- Holds a 3.5 kg filter fan in a cabinet wall and leads air from a square filter to the round fan. One fitter pushes it in from outside by hand, without tools.
- Datum: centre of the cut-out, on the front flange's wall-side face; depths run into the cabinet.
- Cut-out 292 mm square (+1, 0), sheet 1.5 to 2.5 mm.
- Foam seal between flange and sheet: 4 mm wide, 5.1 mm high, to be squeezed by 1.5 to 2.5 mm.
- Fan: 225 mm square, seated at depth 48, inlet 212 mm across, ST4.2 × 19 screws on a 170 mm square.
- Filter 284 × 284 × 12 mm, front face at depth −5. Its support grid screws on at depth 12, on the same 170 mm square.
- Grille: laps the flange with a 321 mm recess; four hooks reach in 1.2 mm. Ribs on its back land on the kerb round each clip window, at depth −5, and shut the window off from splashes.
- Weight acts about 70 mm inside the wall. Splashes at the front.
- 20,000 a year.

Everything between wall and fan can be one injection moulding in flame-retardant ABS, so there is no joint between frame and shroud to leak. A 320 mm flange covers the cut-out, and a 2.5 mm shroud tapers to the fan's seat.

Six tongues hold it, three a side. Each has one ledge 3.6 mm from the flange, which leaves 1.1 to 2.1 mm for the seal over the range of sheet. The ledge laps a 292 mm cut-out by 1.6 mm. The tongue thins from 1.35 mm to about 1 mm so that it bends evenly. A window in the flange under each clip lets it draw without slides, and a kerb keeps the filter's water out of the window.

Ribs 291.6 mm across centre the frame. Four posts, cored from both ends, take the fan's screws at one end and the grid's at the other: 14.2 and 17 mm of screw in 36 mm of post. The seal's groove is 1.5 mm deep and steps inboard of four corner holes for optional screws.

CAD program (CadQuery, mm):

```python
"""Base. The origin is the middle of the fan's seat, 48 mm inside the brief's datum; z runs into the cabinet, y points up."""

import math
import cadquery as cq

DRAFT = 1
WALL = 2.5
PANEL_Z = -48  # the face toward the cabinet
FLANGE, FLANGE_T = 320, 3
LIP_W, LIP_H = 1.3, 0.5
FRONT_Z, RIM_Z = PANEL_Z - FLANGE_T, PANEL_Z + LIP_H
COLLAR, COLLAR_END, CREASE_Z, CREASE_R = 288.2, 287.6, -33, 2.5
SEAT, SEAT_HOLE = 231, 210
CLIP_YS = (-132, 20, 132)
CLIP_W, CLIP_T, CLIP_SLOT = 16, 1.35, 1.7
CLIP_TIP, CLIP_ROOT_Z = 147.6, -34
CLIP_NOSE, CLIP_HEEL_T, CLIP_HEEL_Z = 146, 0.95, -40  # the tongue tapers to its heel, to bend evenly
CLIP_GAP, TIP_GAP, NOSE_GAP = 3.6, 3.85, 2.2  # from the flange; the thinnest sheet squeezes the gasket by about 30%, the thickest by 50%
CLIP_WINDOW = (141, 151)
GUIDE_YS, GUIDE_TIP, GUIDE_W, GUIDE_L, GUIDE_RAMP = (-101, 0, 101), 145.8, 4.5, 8.5, 1.6
CORNER_PITCH, CORNER_HOLE, CORNER_SINK = 307, 4, 6.8
TAB_W, TAB_T, TAB_H = 13, 2, 4
POST_D, POST_HOLE, POST_Z = 9.2, 3.4, -36
TRAY, KERB_T, KERB_STOP = COLLAR - 2 * WALL, 1.5, 4  # the kerb stops short of the tray's floor
KEY_X, KEY_Y, KEY_W, KEY_H = 120, -152.5, 12, 8
GASKET_AT, GASKET_W, GASKET_BEND = 156, 4, 4
GROOVE_DEPTH = 1.5
RIM_PLAY = 0.5
BACK_Z = -53
CATCH_Y, CATCH_W = -19, 10
CATCH_H = 2
FAN = 225
FAN_PITCH = 170

CATCHES = [
    cq.Location((0, 0, 0), (0, 0, 1), angle) * cq.Location((FLANGE / 2, along, 0))
    for angle, along in ((0, CATCH_Y), (90, 0), (180, -CATCH_Y), (270, 0))
]


def level(z):
    return cq.Workplane("XY", origin=(0, 0, z))


def rounded_square(side, corner):
    return cq.Sketch().rect(side, side).vertices().fillet(corner)


def square_hull(rows, corner):
    """A solid through rounded squares, given as (z, side)."""
    sections = [rounded_square(side, corner).moved(cq.Location((0, 0, z))) for z, side in rows]
    return cq.Workplane("XY").placeSketch(*sections).loft(ruled=True)


def at_clips(margin, to_z, taper):
    """A block at each clip, larger than its window by margin, from the grille's back to to_z."""
    height = to_z - BACK_Z
    if taper < 0:  # drawn at the wide end, which keeps the corners sharp
        margin += height * math.tan(math.radians(-taper))
        start_z, height = to_z, -height
    else:
        start_z = BACK_Z
    return (
        level(start_z)
        .pushPoints([(side * sum(CLIP_WINDOW) / 2, y) for side in (-1, 1) for y in CLIP_YS])
        .rect(CLIP_WINDOW[1] - CLIP_WINDOW[0] + 2 * margin, CLIP_W + 2 * (CLIP_SLOT + margin))
        .extrude(height, taper=abs(taper))
    )


def clip_windows():
    return at_clips(0, CLIP_ROOT_Z, DRAFT)


def base_room():
    """The mat's tray and the shroud's inside, walled off from the clips' windows."""
    mitre = 0.9
    room = square_hull([(BACK_Z, TRAY), (CREASE_Z - mitre, COLLAR_END - 2 * WALL), (-WALL, SEAT - 2 * mitre)], 1.5)
    return room.cut(at_clips(KERB_T, CREASE_Z + 6, -DRAFT))


def wall_clip():
    """A tongue with one broad ledge; the gasket's pull splays it until its nose lies on the cut-out's edge."""
    root, back = COLLAR_END / 2, CLIP_NOSE - CLIP_HEEL_T
    hook = [(CLIP_TIP, TIP_GAP), (CLIP_NOSE, CLIP_GAP), (CLIP_NOSE, NOSE_GAP), (back + 0.1, NOSE_GAP)]
    flanks = level(CLIP_ROOT_Z).rect(FLANGE, CLIP_W).extrude(PANEL_Z - CLIP_ROOT_Z, taper=DRAFT)
    return (
        cq.Workplane("XZ")
        .polyline([(root, CLIP_ROOT_Z), *[(x, PANEL_Z + gap) for x, gap in hook], (back, CLIP_HEEL_Z), (root - CLIP_T, CLIP_ROOT_Z)])
        .close()
        .extrude(CLIP_W, both=True)
        .intersect(flanks)
    )


def guide_ribs():  # they centre the base in the cut-out
    row = (
        level(PANEL_Z)
        .pushPoints([(GUIDE_TIP - 1.5, y) for y in GUIDE_YS])
        .rect(3, GUIDE_W)
        .extrude(GUIDE_L, taper=DRAFT)
        .faces(">Z")
        .edges(">X")
        .chamfer(GUIDE_RAMP)
    )
    ribs = row
    for angle in (90, 180, 270):
        ribs = ribs.union(row.rotate((0, 0, 0), (0, 0, 1), angle))
    return ribs


def catch_ramp():  # leads a catch of the grille over the flange's edge
    return (
        cq.Workplane("XZ")
        .polyline([(0, FRONT_Z), (-2.4, FRONT_Z), (-2.3, BACK_Z), (-1.4, BACK_Z)])
        .close()
        .extrude(CATCH_W / 2, both=True)
    )


def gasket_path(z):
    """The bead's centre line, which steps inboard of the corner holes."""
    far, step = GASKET_AT, GASKET_AT - 2 * GASKET_BEND - 0.5
    corners = [
        (far, -step), (far, step), (step, step), (step, far), (-step, far), (-step, step),
        (-far, step), (-far, -step), (-step, -step), (-step, -far), (step, -far), (step, -step),
    ]
    outline = cq.Wire.makePolygon([cq.Vector(x, y, z) for x, y in corners], close=True)
    return outline.fillet2D(GASKET_BEND, outline.Vertices())


def gasket_groove():
    top = GASKET_W / 2
    floor = top - GROOVE_DEPTH / math.tan(math.radians(85))
    return (
        cq.Workplane("XZ", origin=(GASKET_AT, 0, PANEL_Z))
        .polyline([(-top, LIP_H), (-top, 0), (-floor, -GROOVE_DEPTH), (floor, -GROOVE_DEPTH), (top, 0), (top, LIP_H)])
        .close()
        .sweep(gasket_path(PANEL_Z), transition="transformed")
    )


base = level(FRONT_Z).placeSketch(rounded_square(FLANGE, 1.5)).extrude(RIM_Z - FRONT_Z, taper=DRAFT)
# leaves a lip, which keeps the gasket from being crushed
base = base.cut(level(PANEL_Z).rect(FLANGE - 2 * LIP_W, FLANGE - 2 * LIP_W).extrude(LIP_H))
shroud = square_hull([(FRONT_Z, COLLAR), (CREASE_Z, COLLAR_END), (0, SEAT)], 4)
base = base.union(shroud.edges(">>Z[2]").fillet(CREASE_R))
base = base.union(guide_ribs())

# kerb round mat and windows, open at the foot, where the tray drains
kerb = (
    level(FRONT_Z)
    .center(0, (KERB_T + KERB_STOP) / 2)
    .rect(TRAY + 2 * KERB_T, TRAY + KERB_T - KERB_STOP)
    .extrude(BACK_Z - FRONT_Z, taper=DRAFT)
)
base = base.union(kerb).union(at_clips(KERB_T, FRONT_Z, -DRAFT))

# keys that only the grille's foot has room for
keys = level(FRONT_Z).pushPoints([(-KEY_X, KEY_Y), (KEY_X, KEY_Y)]).rect(KEY_W, KERB_T).extrude(-KEY_H, taper=DRAFT)
base = base.union(keys)
ramp = catch_ramp().val()
for place in CATCHES:
    base = base.union(cq.Workplane(obj=ramp.moved(place)))

base = base.cut(base_room()).cut(clip_windows())
for y in CLIP_YS:
    clip = wall_clip().translate((0, y, 0))
    base = base.union(clip).union(clip.mirror("YZ"))  # those of the far side

# tabs that locate the fan
tabs = (
    cq.Workplane("XY")
    .polarArray((FAN + TAB_T) / 2 + 0.3, 0, 360, 4)
    .rect(TAB_T, TAB_W)
    .extrude(TAB_H, taper=DRAFT)
)
base = base.union(tabs)

# posts for the screws of fan and grid
posts = level(-WALL).rarray(FAN_PITCH, FAN_PITCH, 2, 2).circle(POST_D / 2).extrude(POST_Z + WALL, taper=0.6)
base = base.union(posts)
base = base.cut(cq.Workplane("XY").circle(SEAT_HOLE / 2).extrude(-WALL, taper=3))

# cored from both ends
core = (
    cq.Workplane("XZ")
    .polyline([(0, 0), (POST_HOLE / 2, 0), (POST_HOLE / 2 - 0.17, POST_Z / 2), (POST_HOLE / 2, POST_Z), (0, POST_Z)])
    .close()
    .revolve(360, (0, 0, 0), (0, 1, 0))
)
for x in (-FAN_PITCH / 2, FAN_PITCH / 2):
    for y in (-FAN_PITCH / 2, FAN_PITCH / 2):
        base = base.cut(core.translate((x, y, 0)))

front = cq.Workplane(cq.Plane((0, 0, FRONT_Z), (1, 0, 0), (0, 0, -1)))
base = (
    base.copyWorkplane(front)
    .rarray(CORNER_PITCH, CORNER_PITCH, 2, 2)
    .cskHole(CORNER_HOLE, CORNER_SINK, 90, depth=FLANGE_T)
)
base = base.cut(gasket_groove())
notch = level(PANEL_Z - CATCH_H).rect(2 * LIP_W, CATCH_W + 3 * RIM_PLAY).extrude(CATCH_H + LIP_H).val()
for place in CATCHES:
    base = base.cut(cq.Workplane(obj=notch.moved(place)))

result = base
```
